Bottom half of a folding toy quadcopter's body; 100,000 a year. Datum: centre plane x 0, ground z 0, y forward, tail at y −6.

- Top half: seam z 33, stepping down to z 21 round the rear hinges, y 9 to 27.5, and rising from y 54 to z 42.5 at y 59. Screws, 1.4 mm, from below: x ±15 at y 1 and 41, ±16 at y 83, ±7 at y 106.6.
- Rear arms: vertical axes x ±25, y 19; eye bore 11.25, z 12.2 to 20.8; root 9.6 wide; swing 120° outward from 5.4° off straight ahead; 0.04 N m from lift; wires come up inside. Retaining disc screws on at z 21.
- Front arms: hinged on the top half, axes x ±25, y 68.7; their discs and screw heads hang to z 40.2, and their wires run on inside to the circuit board.
- Circuit board: underside z 37.2, screws x ±15, y 8.2; the top half's screws at y 41 clamp it too.
- Battery: enters from the tail, 24.2 wide at its underside, z 23.1, and 24.4 near its top. Its sprung barb, face at y 10.15, reaches z 17.8; a finger lifts it. Its tail plate, 32.8 wide, closes the mouth above z 23.1; an 18.4 wide tab hangs from it to z 16.6.
- Battery plug: 8 x 3, y 69, z 24 to 33.
- Camera: 3 mm pegs, axis y 92, z 29.5, fitted from above; keeper screws x ±16.2, y 93.
- Downward camera: y 17.5.
- Video module: 18 x 26, 0.8 W, taped flat to the rising belly, y 32 to 57.

Nearly everything drops in from above, so I mould the shell in ABS as an open tub with 1.2 mm walls, and keep the notches open toward the seam.

Each rear arm turns on a hollow post, 10.9 mm at the top and bored 8.8 mm for wires. A collar ties its seat to the housing wall, which takes the lift moment. The two ends of the housing's slot stop the arm.

Two guides leave the battery about 0.25 mm on each side, and flare at the tail to lead it in. Cross ledges carry it at z 23.05. The front wall of the finger scoop is also the catch: its top at z 18.75 overlaps the barb by 0.95 mm.

The camera's pegs drop into 3.2 mm slots in two cheeks. Tubes around the shell screws reach up to the joint, so short 5 mm screws do. Of the ten slots in the belly, eight cool the underside of the video module, which covers them, and the front two let air in. Two feet stand on the ground.

The model, in CadQuery:

```python
"""Lower shell."""

import math
import cadquery as cq

WALL = 1.0
TUB_WALL = 1.2
DRAFT = 1.0
PIN_DRAFT = 0.6
PILOT_D, CLEAR_D, SINK_D = 1.1, 1.6, 3.0
BOSS_D, TUBE_D = 3.2, 4.9
POD_X = 31.5
HINGE_X = 25
ARM = 69  # hinge to rotor shaft
SWING = 120
SPLAY = math.degrees(math.asin((POD_X - HINGE_X) / ARM))
FRONT_Y, FRONT_Z = ARM * math.cos(math.radians(SPLAY)), 47
REAR_Y, REAR_Z = 19, 16.5
HOUSING_R, HOUSING_H = 8.5, 8.5
STOP_PAD = 1.5
FAIRING = 37
BASE_D = 16
BRACE_Y = 83
REAR_GUSSET = 0.4
EAR_YS = (REAR_Y - HOUSING_R - STOP_PAD, REAR_Y + HOUSING_R)
POST_D, POST_BORE, POST_TOP = 10.9, 8.5, 4.5
SEAT_D, SEAT_Z = 12.3, -4.35
WIRE_GAP_H = 1.4
DISC_SCREWS = [(3.4 * math.cos(math.radians(a)), 3.4 * math.sin(math.radians(a))) for a in (145, 215)]
KEY_W, KEY_H, KEY_ANGLES = 1, 1, (115, 180, 245)  # keys under the disc centre and clock it on the post
ROOT_W = 4.8
TAIL_Y = -6
TUB_FRONT_Y = 78.5
WAIST_W, TUB_W, TUB_DRAFT, BLEND_R = 20.2, 18, 1.2, 3.2
BELLY_Z = REAR_Z - HOUSING_H
STEP_Z = 23
SEAM_Z = 33
EAR_Z = REAR_Z + POST_TOP
NOSE_SEAM_Z = FRONT_Z - POST_TOP
CHIN_Z = 37.5
TAIL_LOW_Z = 17.4
TAIL_RISE_Y = 10
SEAM_RAMP = (54, 59)
BOW_YS, BOW_Z = (31, TUB_FRONT_Y), 21  # the belly rises toward the camera
NOSE = [(21.5, 72), (21.5, 90, 10), (18.5, 105, 6), (11, 112.5, 4)]
NOSE_LEAN = 10
MOUTH_W = 16.6
TAB_W = 9.1
FOOT_X, FOOT_Y, FOOT_W, FOOT_L, FOOT_LEAN = 17.2, 14.5, 3, 5, 9
BOARD_Z = 37.2
SHELL_SCREWS = [(s * x, y, z) for x, y, z in ((15, 1, SEAM_Z), (15, 41, BOARD_Z), (16, BRACE_Y, NOSE_SEAM_Z), (7, 106.6, NOSE_SEAM_Z)) for s in (-1, 1)]
BELLY_VENTS = range(35, 63, 3)
CAMERA_Y = 92
CAMERA_Z = 29.5
CAMERA_L = 9.5
PEG_D = 3
CHEEK_X = 10.8
CHEEK_T = 2
KEEPER_SCREWS = [(x, CAMERA_Y + 1) for x in (-16.2, 16.2)]
PACK_Z = 23.1
PACK_W = 12.2
LATCH_Z = 18.9
PLUG_W = 8
PLUG_T = 3
PLUG_Y = 69
PLUG_ZS = (24, 33)
GUIDE_X, GUIDE_Z, GUIDE_END, GUIDE_FLARE = PACK_W + 0.15, 25, 41, 2
LEDGE_X, LEDGE_YS = 10.4, (10, 25, 41)
SCOOP_W, CATCH_Y, CATCH_Z = TAB_W + 0.3, 10, LATCH_Z - 0.15
BOARD_SCREWS = [(x, 8.2) for x in (-15, 15)]
FLOW_Y = 17.5


def tan(angle):
    return math.tan(math.radians(angle))


def both_sides(half):
    """A whole outline from its right half."""
    return [*half, *((-c[0], *c[1:]) for c in reversed(half) if c[0])]


def rect(x0, x1, y0, y1, r=0):
    return [(x0, y0, r), (x1, y0, r), (x1, y1, r), (x0, y1, r)]


def outline(corners, inset=0.0):
    """A closed wire through corners (x, y, radius), counter-clockwise, moved inward by inset."""
    points, edges, ends = [cq.Vector(c[0], c[1]) for c in corners], [], []
    for k, here in enumerate(points):
        come, go = (here - points[k - 1]).normalized(), (points[(k + 1) % len(points)] - here).normalized()
        turn = math.atan2(come.cross(go).z, come.dot(go))
        left = cq.Vector(-come.y - go.y, come.x + go.x).normalized()
        tip, hand = here + left * (inset / math.cos(turn / 2)), math.copysign(1, turn)
        r = max(corners[k][2] - hand * inset, 0.2) if corners[k][2:] and corners[k][2] else 0
        run = r * math.tan(abs(turn) / 2)
        ends.append((tip - come * run, tip + left * (hand * r * (1 / math.cos(turn / 2) - 1)), tip + go * run, r))
    for k, (a, middle, b, r) in enumerate(ends):
        following = ends[(k + 1) % len(ends)][0]
        if r:
            edges.append(cq.Edge.makeThreePointArc(a, middle, b))
        if (following - b).Length > 1e-6:
            edges.append(cq.Edge.makeLine(b, following))
    return cq.Wire.assembleEdges(edges)


def loft(sections):
    """A ruled solid through outlines (corners, inset, z)."""
    wires = [outline(corners, inset).moved(cq.Location(cq.Vector(0, 0, z))) for corners, inset, z in sections]
    return cq.Workplane(obj=cq.Solid.makeLoft(wires, True))


def prism(corners, z0, z1, lean=0.0, level=None, inset=0.0):
    """A drafted extrusion: the outline holds at level (z0 if left out) and leans inward, going up, by lean."""
    level = z0 if level is None else level
    return loft([(corners, inset + (z - level) * tan(lean), z) for z in (z0, z1)])


def rib(corners, tip, root, draft=PIN_DRAFT):
    """A rib, or the steel of a slot: its outline holds at the tip and grows toward the root."""
    return prism(corners, min(tip, root), max(tip, root), math.copysign(draft, tip - root), tip)


def pin(d, tip, root, draft=PIN_DRAFT):
    """A boss, or the core pin of a hole: d at the tip, growing toward the root."""
    start, way = cq.Vector(0, 0, tip), cq.Vector(0, 0, math.copysign(1, root - tip))
    height = abs(root - tip)
    if draft:
        return cq.Workplane(obj=cq.Solid.makeCone(d / 2, d / 2 + height * tan(draft), height, start, way))
    return cq.Workplane(obj=cq.Solid.makeCylinder(d / 2, height, start, way))


def across(profile, x0=-60, x1=60):
    """A side profile (y, z), counter-clockwise, extruded along x."""
    wire = outline(profile).moved(cq.Location(cq.Plane.named("YZ", (x0, 0, 0))))
    return cq.Workplane(obj=cq.Solid.extrudeLinear(cq.Face.makeFromWires(wire), cq.Vector(x1 - x0, 0, 0)))


def block(x0, x1, y0, y1, z0, z1):
    return cq.Workplane("XY", origin=(x0, y0, z0)).box(x1 - x0, y1 - y0, z1 - z0, centered=False)


def with_mirror(shape):
    return shape.mirror("YZ", union=True)


def at(points, shape):
    """A copy of the shape at each point."""
    return cq.Workplane("XY").pushPoints(points).eachpoint(lambda loc: shape.val().moved(loc))


def screw_sink(joint, mouth):
    """Counterbore and clearance hole for a screw that clamps one wall's thickness against the joint."""
    way = math.copysign(1, mouth - joint)
    return pin(SINK_D, joint + way * WALL, mouth).union(pin(CLEAR_D, joint - way * 0.5, joint + way * 2, 0))


def pilot(bottom, joint):
    """The cored hole of a thread-forming screw, open at the joint."""
    return pin(PILOT_D + 0.04 - 2 * abs(joint - bottom) * tan(PIN_DRAFT), bottom, joint + math.copysign(0.5, joint - bottom))


def at_hinges(shape):
    """The shape at both rear hinges: x halfway through the swing, z toward the disc."""
    middle = 90 - SPLAY - SWING / 2
    return with_mirror(shape.rotate((0, 0, 0), (0, 0, 1), middle).translate((HINGE_X, REAR_Y, REAR_Z)))


def swept(half_width, reach):
    """The outline that a bar of this half width sweeps about the hinge."""
    c, s = math.cos(math.radians(SWING / 2)), math.sin(math.radians(SWING / 2))
    x, y = reach * c - half_width * s, reach * s + half_width * c
    return [(-half_width / s, 0), (x, -y), (reach * 1.3, 0), (x, y)]


def arm_slot(gusset):
    """The housing's slot; its two ends stop the arm. A gusset in each corner, clear of the beam's rounding, eases the notch."""
    plan, floor = swept(ROOT_W + 0.01, 12), SEAT_Z - 0.1
    flank = lambda z: -z * tan(PIN_DRAFT)
    return loft([(plan, flank(floor) + gusset, floor),
                 (plan, flank(floor + gusset), floor + gusset),
                 (plan, flank(POST_TOP + 0.5), POST_TOP + 0.5)])


def hinge_keys(play=0.0):
    """The keys that hang under the disc; with play, their notches in the post's rim."""
    key = block(POST_BORE / 2 - 10 * play, POST_D / 2 - 0.15 + 15 * play, -KEY_W / 2 - play, KEY_W / 2 + play, -KEY_H - 6 * play, 0.5)
    return [key.rotate((0, 0, 0), (0, 0, 1), angle) for angle in KEY_ANGLES]


def hinge_post():
    floor = WALL / 2 - HOUSING_H
    post = (
        pin(POST_D, POST_TOP, floor)
        .union(pin(SEAT_D, SEAT_Z, floor))
        .cut(pin(POST_BORE, floor - 0.5, POST_TOP + 1))
        .cut(rib(rect(0.4, 8, -7, 7), -WIRE_GAP_H - 0.2, POST_TOP + 1))  # window for the wires
        .union(at(DISC_SCREWS, pin(BOSS_D, POST_TOP, floor)))
        .cut(at(DISC_SCREWS, pilot(POST_TOP - 5, POST_TOP)))
    )
    for key in hinge_keys(0.03):
        post = post.cut(key.translate((0, 0, POST_TOP)))
    return post


def front_housing_plan():
    """A fairing runs from each housing into the nose, in line with the force on the open arm's stop."""
    out, r, bend = HINGE_X + HOUSING_R, HOUSING_R - 0.1, FRONT_Y + HOUSING_R * tan(FAIRING / 2)
    return both_sides([(out, FRONT_Y - HOUSING_R, r), (out, bend, r), (TUB_W, bend + (out - TUB_W) / tan(FAIRING))])


def post_bases():
    """A collar under each arm's eye ties the post's seat to the walls of the housing."""
    root = WALL / 2 - HOUSING_H
    return at_hinges(pin(BASE_D, SEAT_Z - 0.3, root).cut(pin(POST_D - 1, SEAT_Z, root - 1, 0)))


def above_seam():
    """All that lies above the stepped seam of the shells."""
    return across([(-60, SEAM_Z), (SEAM_RAMP[0], SEAM_Z), (SEAM_RAMP[1], NOSE_SEAM_Z), (180, NOSE_SEAM_Z), (180, 120), (-60, 120)], -80, 80)


def ear_window():
    """Where the seam steps down round the rear hinges, for the ears of the upper shell."""
    return with_mirror(rib(rect(TUB_W - 3, 50, EAR_YS[0] - 0.3, EAR_YS[1] + 0.3), EAR_Z, SEAM_Z + 2))


def lower_body(wall=0.0):
    """The lower shell's skin, or with a wall the room inside it."""
    near, far, out, r = EAR_YS[0] + STOP_PAD * (wall > WALL), EAR_YS[1], HINGE_X + HOUSING_R, HOUSING_R - 0.1
    side = TUB_W - (STEP_Z - EAR_Z) * tan(TUB_DRAFT)
    blend = 0 if wall else BLEND_R
    tub = both_sides([(side, TAIL_Y + 0.25, 0.6), (side, near, blend), (out, near, r), (out, far, r), (side, far, blend), (side, TUB_FRONT_Y - 0.25, 4)])
    waist = both_sides([(WAIST_W, TAIL_Y, 0.6), (WAIST_W, TUB_FRONT_Y, 4)])
    slope = (TAIL_LOW_Z - BELLY_Z) / (TAIL_RISE_Y - TAIL_Y)
    bow = (BOW_Z - BELLY_Z) / (BOW_YS[1] - BOW_YS[0])
    lift, rise, top = wall * math.hypot(1, slope), wall * math.hypot(1, bow), NOSE_SEAM_Z + 1 + wall
    return (
        prism(tub, BELLY_Z + wall, STEP_Z + 0.5 + wall, -TUB_DRAFT, EAR_Z, wall)
        .cut(with_mirror(block(WAIST_W - 0.25 - wall, 50, near - 5, far + 5, EAR_Z + wall, SEAM_Z)))
        .cut(across([(TAIL_Y - 2, 0), (TAIL_RISE_Y + 4, 0), (TAIL_RISE_Y + 4, BELLY_Z - 4 * slope + lift), (TAIL_Y - 2, TAIL_LOW_Z + 2 * slope + lift)]))
        .cut(across([(BOW_YS[0] - 4, 0), (BOW_YS[1] + 1, 0), (BOW_YS[1] + 1, BOW_Z + bow + rise), (BOW_YS[0] - 4, BELLY_Z - 4 * bow + rise)]))
        .union(prism(waist, STEP_Z + wall, top, -DRAFT, SEAM_Z, wall))
        .union(prism(front_housing_plan(), CHIN_Z + wall, top, -3, NOSE_SEAM_Z, wall))
        .union(prism(both_sides(NOSE), CHIN_Z + wall, top, -NOSE_LEAN, NOSE_SEAM_Z, wall))
    )


def lower_openings():
    """Notches and slots that are open toward the seam, and the finger scoop under the battery's latch."""
    peg = PEG_D / 2 + 0.1
    cheek_slot = [(CAMERA_Y - peg, CAMERA_Z - peg, peg - 0.05), (CAMERA_Y + peg, CAMERA_Z - peg, peg - 0.05), (CAMERA_Y + peg + 0.15, NOSE_SEAM_Z + 1), (CAMERA_Y - peg - 0.15, NOSE_SEAM_Z + 1)]
    return [ear_window(), at_hinges(arm_slot(REAR_GUSSET)),
            rib(rect(-MOUTH_W, MOUTH_W, TAIL_Y - 2, TAIL_Y + 1.8), STEP_Z - 0.05, SEAM_Z + 1),
            rib(rect(-SCOOP_W, SCOOP_W, TAIL_Y - 2, CATCH_Y - TUB_WALL - 0.5), BELLY_Z - 1, SEAM_Z + 1),
            across(cheek_slot, -CHEEK_X - CHEEK_T - 0.6, CHEEK_X + CHEEK_T + 0.6)]


def lower_sinks():
    """Counterbores of the shell screws, and the cores of the board's pillars, from below."""
    return [*(screw_sink(z, BELLY_Z - 1 if y < TUB_FRONT_Y else CHIN_Z - 1).translate((x, y, 0)) for x, y, z in SHELL_SCREWS),
            at(BOARD_SCREWS, pin(SINK_D - 0.2, BOARD_Z - 5, BELLY_Z - 1))]


def make_lower_shell():
    floor, rail_top = BELLY_Z + WALL / 2, PACK_Z - 0.05
    foot = rect(FOOT_X - FOOT_W / 2, FOOT_X + FOOT_W / 2, FOOT_Y - FOOT_L / 2, FOOT_Y + FOOT_L / 2, 0.8)
    cheek = [(CAMERA_Y - 4.5, CAMERA_Z - 4.5, 2), (CAMERA_Y + 4.5, CAMERA_Z - 4.5, 2), (CAMERA_Y + 8, CHIN_Z + 0.5), (CAMERA_Y - 10, CHIN_Z + 0.5)]
    room = lower_body(WALL / 2)

    fittings = cq.Workplane("XY")
    for x, y, z in SHELL_SCREWS:
        fittings = fittings.union(pin(TUBE_D, z, floor if y < TUB_FRONT_Y else CHIN_Z + WALL / 2).translate((x, y, 0)))
    fittings = (
        fittings
        .union(at(BOARD_SCREWS, pin(TUBE_D - 0.2, BOARD_Z, floor)))
        .union(at(KEEPER_SCREWS, pin(BOSS_D, NOSE_SEAM_Z, CHIN_Z + WALL / 2)))
        .union(post_bases())
        .intersect(room)
    )

    # two guides with a flared mouth, ledges under the pack, and the scoop's front wall, which is the catch
    back = GUIDE_X + TUB_WALL
    guide = [(GUIDE_X, 0), (GUIDE_X + GUIDE_FLARE, TAIL_Y + 1), (back + GUIDE_FLARE, TAIL_Y + 1), (back, 0.3), (back, GUIDE_END), (GUIDE_X, GUIDE_END)]
    bay = with_mirror(rib(guide, GUIDE_Z, floor, 0.5))
    for y in LEDGE_YS:
        bay = (
            bay
            .union(with_mirror(rib(rect(LEDGE_X, GUIDE_X + 0.3, y - TUB_WALL, y), rail_top, floor)))
            .cut(across([(y - 1.7, rail_top - 0.9), (y - 0.5, rail_top + 0.3), (y - 1.7, rail_top + 0.3)], -GUIDE_X + 0.1, GUIDE_X - 0.1))
        )
    bay = bay.union(rib(rect(-GUIDE_X - 0.3, GUIDE_X + 0.3, CATCH_Y - TUB_WALL, CATCH_Y), CATCH_Z, floor)).intersect(room)

    # holds the battery plug and ends the bay
    pocket = rect(-PLUG_W / 2 - 0.05, PLUG_W / 2 + 0.05, PLUG_Y - PLUG_T / 2 - 0.05, PLUG_Y + PLUG_T / 2 + 0.05)
    tower = (
        prism(pocket, floor, PLUG_ZS[1] - 1, PIN_DRAFT, PLUG_ZS[0], -1.35)
        .cut(prism(pocket, floor - 1, PLUG_ZS[1], -PIN_DRAFT, PLUG_ZS[0]))
        .cut(rib(rect(-2.2, 2.2, PLUG_Y - 5, PLUG_Y + 5), floor - 1, PLUG_ZS[1]))
        .union(rib(rect(-TUB_WALL / 2, TUB_WALL / 2, PLUG_Y - PLUG_T / 2, PLUG_Y + PLUG_T / 2), PLUG_ZS[0], floor))
        .intersect(room)
    )

    shell = (
        lower_body()
        .union(with_mirror(rib(foot, 0, BELLY_Z + WALL / 2, FOOT_LEAN)))
        .cut(lower_body(TUB_WALL))
        .cut(above_seam())
        .cut(rib(rect(-CHEEK_X + 0.2, CHEEK_X - 0.2, TUB_FRONT_Y + 0.4, CAMERA_Y + CAMERA_L + 1.6, 1), CHIN_Z + 2, CHIN_Z - 1))  # the camera's opening
        .union(with_mirror(across(cheek, 0, 30).intersect(prism(rect(CHEEK_X, CHEEK_X + CHEEK_T, 80, 110), 20, 40, -PIN_DRAFT, CAMERA_Z))))
        .union(bay)
    )
    for opening in lower_openings():
        shell = shell.cut(opening)
    foot_room = prism(foot, 1.2, REAR_Z + SEAT_Z, -FOOT_LEAN, 0, TUB_WALL).intersect(
        prism(rect(0, HINGE_X - SEAT_D / 2 - 0.3, FOOT_Y - 2.2, FOOT_Y + 6), 0, REAR_Z, -DRAFT))
    shell = shell.union(fittings).union(tower).cut(with_mirror(foot_room)).union(at_hinges(hinge_post()))
    for sink in lower_sinks():
        shell = shell.cut(sink)

    # vents under and ahead of the video module, eye of the downward camera
    vents = (
        cq.Workplane("XY", origin=(0, 0, BELLY_Z - 1))
        .pushPoints([(0, y) for y in BELLY_VENTS])
        .slot2D(16, 1.4)
        .pushPoints([(0, FLOW_Y)])
        .circle(2.1)
        .extrude(BOW_Z - BELLY_Z)
    )
    return (
        shell
        .cut(at(BOARD_SCREWS, pilot(BOARD_Z - 3.9, BOARD_Z)))
        .cut(at(KEEPER_SCREWS, pilot(CHIN_Z + TUB_WALL, NOSE_SEAM_Z)))
        .cut(vents)
    )


result = make_lower_shell()
```
